Sagging carts scrape along the top of our towing vehicle. It needs a replaceable wearing surface that one person can lift off, so 10 kg at most. It must not need paint.

Origin at the vehicle's middle, x across, y along. The steel lids' top is 390 mm above the floor, and nothing may stand above 410. The vehicle is 450 wide, and its lids reach 480 to each end. The lids' corners are cut off, about 55 each way. M6 threads wait below the lids at (±210, ±316) and (±210, ±370). Button heads of M4 screws, 7.6 across and 2.2 high, stand on the lids at (±203, ±150), (±203, ±300) and (±203, ±387).

Tow pins rise at (0, ±350) through openings of 106 mm. Keep at least 40 mm round these free for wiping. Indoors, with wet cleaning. 200 a year.

Scraping rules out painted steel, and a steel plate of 5 mm in this outline would weigh 12 kg. Phenolic laminate has its colour and surface throughout, stands wet cleaning, and uses the full 20 mm of height at about 8.6 kg.

The deck is 950 × 440 mm with its corners cut off. A notch 200 mm wide at each end leaves 47 mm free beside the pin's opening. Its root is a shallow arc.

Eight counterbores, 12.5 wide and 9.5 deep, sink the M6 heads and their washers nearly 2 mm below the surface, so carts don't catch them. Under the heads 10.5 mm of laminate remain. Twelve pockets in the underside, 10 wide and 3 deep, clear the lids' screws and let the deck lie flat.

It is routed from sheet of its own thickness. The notches' inner corners have a 7 mm radius for the cutter.

Against a square upper edge, a cart's beam that hangs even slightly below 410 mm would butt instead of sliding over the deck. So the upper edges of the ends, the cut corners and the notches have a chamfer of 5 mm at 45°, which leads in beams that hang up to 5 mm too low. The long sides stay square, since the counterbores lie only 3.75 mm from them.

CAD program (FreeCAD, mm):

```python
"""Deck. z = 0 is its underside, which lies on the lids, 390 above the floor."""

import FreeCAD as App
import Part
from FreeCAD import Vector

CLEAR = {3: 3.4, 4: 4.5, 5: 5.5, 6: 6.6, 8: 9, 10: 11, 12: 13.5}
DECK_L, DECK_W, DECK_T, DECK_CUT_X, DECK_CUT_Y = 950, 440, 20, 80, 73
NOTCH_W, NOTCH_Y, NOTCH_ROOT_Y, DECK_R = 200, 238, 222, 7
DECK_LEAD = 5  # chamfer that leads in sagging beams; DECK_R must be larger, so that it can run round the corners
DECK_SCREWS = [(sx * 210, y) for sx in (-1, 1) for y in (-370, -316)]
DECK_BORE_D, DECK_BORE_H = 12.5, 9.5
HATCH_SCREWS = [(sx * 203, y) for sx in (-1, 1) for y in (-387, -300)]  # under the deck
LID_SCREWS = [(sx * 203, -150) for sx in (-1, 1)]
HEAD_POCKET_D, HEAD_POCKET_H = 10, 3


def both_ends(spots):
    return spots + [(-x, -y) for x, y in spots]


def deck_outline():
    half = [
        (NOTCH_W / 2, -NOTCH_Y),
        (NOTCH_W / 2, -DECK_L / 2),
        (DECK_W / 2 - DECK_CUT_X, -DECK_L / 2),
        (DECK_W / 2, DECK_CUT_Y - DECK_L / 2),
        (DECK_W / 2, DECK_L / 2 - DECK_CUT_Y),
        (DECK_W / 2 - DECK_CUT_X, DECK_L / 2),
        (NOTCH_W / 2, DECK_L / 2),
        (NOTCH_W / 2, NOTCH_Y),
    ]
    right = [Vector(x, y, 0) for x, y in half]
    left = [Vector(-x, y, 0) for x, y in reversed(half)]
    edges = Part.makePolygon(right).Edges
    edges.append(Part.Arc(right[-1], Vector(0, NOTCH_ROOT_Y, 0), left[0]).toShape())
    edges += Part.makePolygon(left).Edges
    edges.append(Part.Arc(left[-1], Vector(0, -NOTCH_ROOT_Y, 0), right[0]).toShape())
    return Part.Face(Part.Wire(edges))


def upright(edge):
    return abs(edge.tangentAt(edge.FirstParameter).z) > 0.999


def on_long_side(edge):
    return abs(edge.CenterOfMass.x) > DECK_W / 2 - 1


deck = deck_outline().extrude(Vector(0, 0, DECK_T))
deck = deck.makeFillet(DECK_R, [e for e in deck.Edges if upright(e) and not on_long_side(e)])  # the router's radius
deck = deck.makeChamfer(DECK_LEAD, [e for e in deck.Edges if e.CenterOfMass.z > DECK_T - 0.01 and not on_long_side(e)])  # not the long sides, which the counterbores nearly reach
deck = deck.makeFillet(DECK_R, [e for e in deck.Edges if upright(e) and on_long_side(e)])  # only now, or the chamfer would run on along the long sides

cutters = []
for x, y in both_ends(DECK_SCREWS):
    cutters.append(Part.makeCylinder(CLEAR[6] / 2, DECK_T + 2, Vector(x, y, -1)))
    cutters.append(Part.makeCylinder(DECK_BORE_D / 2, DECK_BORE_H + 1, Vector(x, y, DECK_T - DECK_BORE_H)))
for x, y in both_ends(HATCH_SCREWS + LID_SCREWS):  # room for the lids' screw heads
    cutters.append(Part.makeCylinder(HEAD_POCKET_D / 2, HEAD_POCKET_H + 1, Vector(x, y, -1)))

result = deck.cut(cutters)
Part.show(result)
```
